This piece joins a lifting tool's threaded stem to a quick-change coupling sleeve. Datum: the sleeve's lower face, on its axis.

- Sleeve: 24 mm bore, 44 mm outside. A moving ball end leaves 21 mm of room above the datum.
- Two M8 lock screws enter from opposite sides, 12 mm above the datum, and carry the tool. Their tips stop 2 mm from the axis.
- Stem: M14 thread. Its shoulder bears 17 mm below the datum and its thread reaches 20.5 mm up from there. A groove with an 11 mm root runs round it from the shoulder to 7.5 mm up.
- An M5 set screw in that groove must keep the stem from turning, at whatever angle it comes tight.
- A fitter must be able to hold the piece with a spanner.
- Load: 700 N in work, 1,260 N if the tool snags. 40 a year.

The piece is a spigot above and a nut below, both on one axis, so it is turned from C45 bar. The spigot is 23.94 mm across, a close sliding fit in the sleeve, and 20.5 mm high, which keeps it 0.5 mm under the ball's space.

The lock screws enter one 8.4 mm cross hole. The M14 hole's drilled end runs into it, which leaves about 230 mm² of spigot there. At 1,260 N that is some 5.5 MPa, so the overlap does no harm and the piece stays short.

The lower part is 17 mm high, with a 41 mm hexagon milled on it for the spanner. Its corners measure 47.3 mm, within the 48 mm to which the bar is turned. A 43 mm hexagon would come closer to the sleeve's 44 mm, but 43 mm is not a standard spanner size: a 41 does not go on, and a 46 is 3 mm slack. The hexagon is about as wide as the sleeve, so it seats on nearly all of the sleeve's end. The M14 thread is 23 mm deep for 20.5 mm of stem. An M5 hole from one flat meets the stem's groove 4.5 mm above the lower face.

The part in CadQuery (millimetres):

```python
"""Tool adapter. z = 0 is its own lower face, 17 mm below the sleeve's lower face; z points up."""

import math
import cadquery as cq

COARSE = {3: 0.5, 4: 0.7, 5: 0.8, 6: 1, 8: 1.25, 10: 1.5, 12: 1.75, 14: 2}

SLEEVE_Z = 567
ADAPTER_Z = 550
FORK_TOP = 525
SPIGOT_D = 24
LOCK_Z = 579
ADAPTER_D, ADAPTER_AF, ADAPTER_H, TOOL_THREAD = 48, 41, SLEEVE_Z - ADAPTER_Z, 14
STEM_UP = 21
STEM_ROOT = 11
STEM_SCREWS = (FORK_TOP - 21, ADAPTER_Z + 4.5)


def blind_thread(d, depth):
    """A tapped hole up from the origin, with its core drilled three pitches further."""
    pitch = COARSE[d]
    core, core_depth = round(d - pitch + 0.01, 1), depth + 3 * pitch
    tip = core_depth + 0.3 * core
    return (
        cq.Workplane("XZ")
        .polyline([
            (0, 0), (d / 2, 0), (d / 2, depth), (core / 2, depth),
            (core / 2, core_depth), (0.05, tip), (0, tip),
        ])
        .close()
        .revolve(360, (0, 0), (0, 1))
    )


hexagon = (
    cq.Workplane("XY")
    .polygon(6, ADAPTER_AF / math.cos(math.pi / 6))
    .extrude(3 * ADAPTER_H)
)
spigot = (
    cq.Workplane("XY")
    .workplane(offset=ADAPTER_H)
    .circle((SPIGOT_D - 0.06) / 2)
    .extrude(20.5)
    .faces(">Z").edges().chamfer(1)
)
lock_hole = (
    cq.Workplane("YZ", origin=(-SPIGOT_D / 2, 0, LOCK_Z - ADAPTER_Z))
    .circle(8.4 / 2)
    .extrude(SPIGOT_D)
)
stem_screw = (
    cq.Workplane("XZ", origin=(0, ADAPTER_AF / 2, STEM_SCREWS[1] - ADAPTER_Z))
    .circle(5 / 2)
    .extrude((ADAPTER_AF - STEM_ROOT) / 2)
)

adapter = (
    cq.Workplane("XY")
    .circle(ADAPTER_D / 2)
    .extrude(ADAPTER_H)
    .faces("<Z").edges().chamfer(1.5)
    .faces(">Z").edges().chamfer(0.5)
    .intersect(hexagon)
    .union(spigot)
    .cut(blind_thread(TOOL_THREAD, STEM_UP + 2))
    .cut(lock_hole)
    .cut(stem_screw)
)

result = adapter
```
